- This part roofs the dust drawer of a robot vacuum and leads the air from filter to fan.
- Zero: floor at the robot's centre; x forward, z up.
- Bin: rim at z 68, 194 wide, from x −33 to the rear wall, radius 181.7; screws at (−50, ±99), (−122, ±99). A partition at x −102 parts dirt from fan.
- Filter: 46 x 149 x 6, centred at x −67, air upward.
- Filter cover: seats at z 80; loops at x −67, y ±77, with windows 7 wide from z 72.3 up. It comes off by hand.
- Fan: below, its flat shroud against z 68, where it closes the duct's open underside; inlet at x −138; screws 37.5 from its axis at ±55° and ±110°.
- Door catch: hooks down behind x −36, 12 wide.
- Latch tab: 6 mm posts at (−171, ±21), sinking 2.6; hooks at y ±37, underside z 80; spring 6.5 diameter at (−171, 0).
- Ceiling: z 83. Two guides for the drawer hang from it down to z 70.3, at y ±90.2 to ±92, from x −125 to −44.
- Yearly need: 50,000.

The air must cross the partition without a leak, so filter bay, duct and roof are one piece. I mould it in PC, tough enough for a dropped drawer and for snaps used often.

A 2 mm plate lies on the bin's rim. Lips 2 mm deep locate it, and two of them form a groove for the partition. The filter bay stands on the plate with its rim at z 80 and reaches back over the partition. From there a duct 50 mm wide leads down to the fan's inlet.

Two barbs on the bay's sides, 0.9 mm proud and square underneath, hold the cover's loops. Slides form their undersides. At the front a small ridge takes the door's catch.

At the rear, two bored guides of 6.55 mm lead the latch's posts, and a 4 mm pin centres its spring. Separate stops under the hooks, with tops at z 77.4, end the travel after 2.6 mm.

The part in build123d (millimetres):

```python
"""Bin deck."""

from math import cos, radians, sin, tan
from build123d import *

SKIN, WALL, THIN, RIB, DRAFT = 2.8, 2.2, 2.0, 1.4, 0.6
LEAN = tan(radians(DRAFT))
BYPASS = 3.0
BOSS, PILOT, CLEAR = 6.0, 2.3, 3.2  # 2.9 tapping screws
SIDES = (1, -1)  # left, right
RADIUS = 185.0
SKIRT_Z = 22.5
BIN_HALF = 96.5
BIN_WALL = 2.4
BIN_TOP = 68.0
BIN_LID = 82.0
PARTITION_X = -101.0
HATCH_X = -30.4
CATCH_X = -36.1
CATCH_HALF = 6.0
BAY_X = -108.5
DECK_GATE_X = -180.5  # a flat for the gate, 1.2 clear of the rear wall
BIN_EARS_X = (-50.0, -122.0)
TAB_LIP = 80.0
TAB_TRAVEL = 2.6
TAB_X, TAB_Y, TAB_HOOK_Y = -171.0, 21.0, 37.0
FILTER_X = -67.0
FILTER = (46.0, 149.0, 6.0)
FAN_X = -138.0


def polar(r, angle, about=(0, 0)):
    return about[0] + r * cos(radians(angle)), about[1] + r * sin(radians(angle))


def both(*spots):
    """Each spot on the left and on the right."""
    return [(x, side * y) for x, y in spots for side in SIDES]


def wall_r(z):
    return RADIUS - (z - SKIRT_Z) * LEAN


def bin_inside(z):
    return BIN_HALF - BIN_WALL + (z - SKIRT_Z) * LEAN


BIN_SCREWS = both(*[(x, 99) for x in BIN_EARS_X])
FAN_SCREWS = both(*[polar(37.5, a) for a in (55, 110)])
ALONG_X, ALONG_Y = Plane.YZ, Plane.XZ  # sketches in (y, z) pushed along +x, and in (x, z) pushed along -y


def discs(d, *spots):
    with BuildSketch() as sketch:
        with Locations(*(spots or [(0, 0)])):
            Circle(d / 2)
    return sketch.sketch


def poly(points, r=0):
    with BuildSketch() as sketch:
        with BuildLine():
            Polyline(*points, close=True)
        make_face()
        if r:
            fillet(sketch.vertices(), r)
    return sketch.sketch


def rect(x0, x1, y0, y1, r=0):
    return poly([(x0, y0), (x1, y0), (x1, y1), (x0, y1)], r)


def rects(length, width, *spots):
    with BuildSketch() as sketch:
        with Locations(*(spots or [(0, 0)])):
            Rectangle(length, width)
    return sketch.sketch


def oval(length, width, at=(0, 0), angle=0):
    with BuildSketch() as sketch:
        with Locations(at):
            SlotOverall(length, width, rotation=angle)
    return sketch.sketch


def prisms(sketch, z0, z1, draft=DRAFT, on=Plane.XY):
    """The sketch at z0, pushed to z1 and narrowing by the draft; a negative draft widens."""
    way, solids = on.z_dir * (1 if z1 > z0 else -1), []
    for face in sketch.faces():
        solid = Solid.extrude(on.offset(z0).location * face, way * abs(z1 - z0))
        if draft:
            sides = [f for f in solid.faces() if abs(f.normal_at().dot(way)) < 0.5]
            solid = solid.draft(sides, Plane(on.offset(z0).origin, z_dir=way), draft)
        solids.append(solid)
    return solids


def prism(*args, **words):
    return prisms(*args, **words)[0]


def spun(points, arc=360):
    """A profile of (r, z) turned about z, evenly to both sides of +x."""
    face = Face(Wire.make_polygon([(r, 0, z) for r, z in points]))
    return Solid.revolve(face, arc, Axis.Z).rotate(Axis.Z, -arc / 2 if arc < 360 else 0)


def pad(sketch, z0, z1, draft=DRAFT, on=Plane.XY, within=None):
    solids = prisms(sketch, z0, z1, draft, on)
    add([kept for s in solids for kept in (s & within).solids()] if within else solids)


def pocket(sketch, z0, z1, draft=DRAFT, on=Plane.XY):
    add(prisms(sketch, z0, z1, draft, on), mode=Mode.SUBTRACT)


def holes(d, spots, z0, z1, on=Plane.XY):
    pocket(discs(d, *spots), z0, z1, 0, on)


def cut(*solids):
    add(list(solids), mode=Mode.SUBTRACT)


def inside_corners(part):
    """The edges along which two faces meet in a sharp inside corner."""
    met, corners = {}, []
    for face in part.faces():
        for edge in face.edges():
            normal, other = face.normal_at(edge @ 0.5), met.get(edge)
            if other is not None and normal.cross(other).dot(edge % 0.5) < -0.7:
                corners.append(edge)
            met[edge] = normal
    return corners


def blend(piece, radius, where=lambda p: True, longer=0):
    """Rounds those inside corners of the piece whose middles lie where asked."""
    fillet([edge for edge in inside_corners(piece.part) if where(edge @ 0.5) and edge.length > longer], radius)


def at_level(*levels):
    return lambda p: any(abs(p.Z - z) < 0.01 for z in levels)


def pilot_hole(d, mouth, floor):
    """A cored hole with a lead-in, d across where the screw grips."""
    r, way = d / 2 + 4 * LEAN, 1 if floor > mouth else -1
    return spun([(0, mouth), (r + 0.3, mouth), (r, mouth + 0.3 * way), (r - abs(floor - mouth) * LEAN, floor), (0, floor)])


HATCH_BACK = HATCH_X - WALL


def filter_bay(more):
    return rect(BAY_X - more, FILTER_X + FILTER[0] / 2 + 0.4 + more, -FILTER[1] / 2 - 0.5 - more, FILTER[1] / 2 + 0.5 + more, max(1 + more, 0.3))


def duct_outline(more):
    return rect(FAN_X, BAY_X + 0.7, -25 - more, 25 + more) + discs(50 + 2 * more, (FAN_X, 0))


BAY_TOP, BAY_Y, BARB_Z = BIN_LID - THIN, FILTER[1] / 2 + 0.5 + THIN, BIN_TOP + THIN + 2.2


def duct_room():
    """It leans, as its core passes through the filter bay's wall."""
    return prism(duct_outline(0), BIN_TOP, BAY_TOP - THIN, BYPASS)


FAN_SCREWS_AT = [(FAN_X + x, y) for x, y in FAN_SCREWS]

top, grow = BIN_TOP + THIN, (BIN_TOP - SKIRT_Z) * LEAN
posts = both((TAB_X, TAB_Y))
with BuildPart() as deck:
    plan = rect(DECK_GATE_X, HATCH_BACK, -BIN_HALF - grow, BIN_HALF + grow) & discs(2 * (wall_r(top) - SKIN - 0.2))
    pad(plan + discs(BOSS + 1, *BIN_SCREWS), BIN_TOP, top, 0)
    # lips locate it on the dirt chamber; the partition stands in a groove between two of them, 5 short of the duct
    inside, middle = bin_inside(BIN_TOP) - 0.2, PARTITION_X - 1.3
    lip = rect(middle + 1.05, 0, -inside, inside, BIN_WALL / 2) - rect(middle + 1.05 + RIB, 10, RIB - inside, inside - RIB) - rect(HATCH_BACK - 5, 10, -100, 100)
    pad(lip + oval(2 * inside - 0.6, RIB, (middle - 1.05 - RIB / 2, 0), 90), BIN_TOP, BIN_TOP - 2, 0)
    pad(poly([(CATCH_X + 0.15, top), (HATCH_BACK - 0.3, top), (CATCH_X + 0.8, top + 1.05), (CATCH_X + 0.15, top + 1.05)]), 1 - CATCH_HALF, CATCH_HALF - 1, 0, ALONG_Y)  # for the door's catch
    pad(filter_bay(THIN), top, BAY_TOP)
    pad(duct_outline(THIN), top, BAY_TOP)
    blend(deck, 0.8, lambda p: top - 0.1 < p.Z and p.X < CATCH_X - 1)
    barb = [(BAY_Y - 0.3, BARB_Z + 0.15), (BAY_Y + 0.9, BARB_Z + 0.15), (BAY_Y + 0.9, BARB_Z + 0.7), (BAY_Y - 0.3, BARB_Z + 3.8)]  # square underneath
    for side in SIDES:
        pad(poly([(side * y, z) for y, z in barb][::side]), FILTER_X - 3, FILTER_X + 3, 0, ALONG_X)
    cut(duct_room())
    blend(deck, THIN / 2, lambda p: at_level(BAY_TOP - THIN)(p) and p.X < BAY_X)
    room = prism(filter_bay(0), BAY_TOP, top)
    cut(room.fillet(0.4, room.edges().group_by(Axis.Z)[0]))  # all that the filter's edge leaves room for
    pocket(rects(FILTER[0] - 6, FILTER[1] - 6, (FILTER_X, 0)), BIN_TOP, top, 0)
    pad(rects(RIB, 16, *both((FILTER_X - FILTER[0] / 2 - 1, 55))), top, top + 4, 0)
    pad(discs(BOSS, *FAN_SCREWS_AT), top, BIN_LID - 1)
    cut(*[Pos(*spot) * pilot_hole(PILOT, BIN_TOP, BIN_LID - 2.5) for spot in FAN_SCREWS_AT])
    pad(discs(BOSS + 3.6, *posts), top, TAB_LIP - TAB_TRAVEL - 0.6)  # guides of the latch tab
    pad(rects(6, 1.6, *both((TAB_X - 1.5, TAB_HOOK_Y))), top, TAB_LIP - TAB_TRAVEL)  # its stops lie under its hooks, outside where a finger presses
    pocket(discs(BOSS + 0.55, *posts), TAB_LIP - TAB_TRAVEL, BIN_TOP)
    pad(discs(4, (TAB_X, 0)), top, top + 3, 3)
    holes(CLEAR, BIN_SCREWS, BIN_TOP, top)

result = deck.part
```
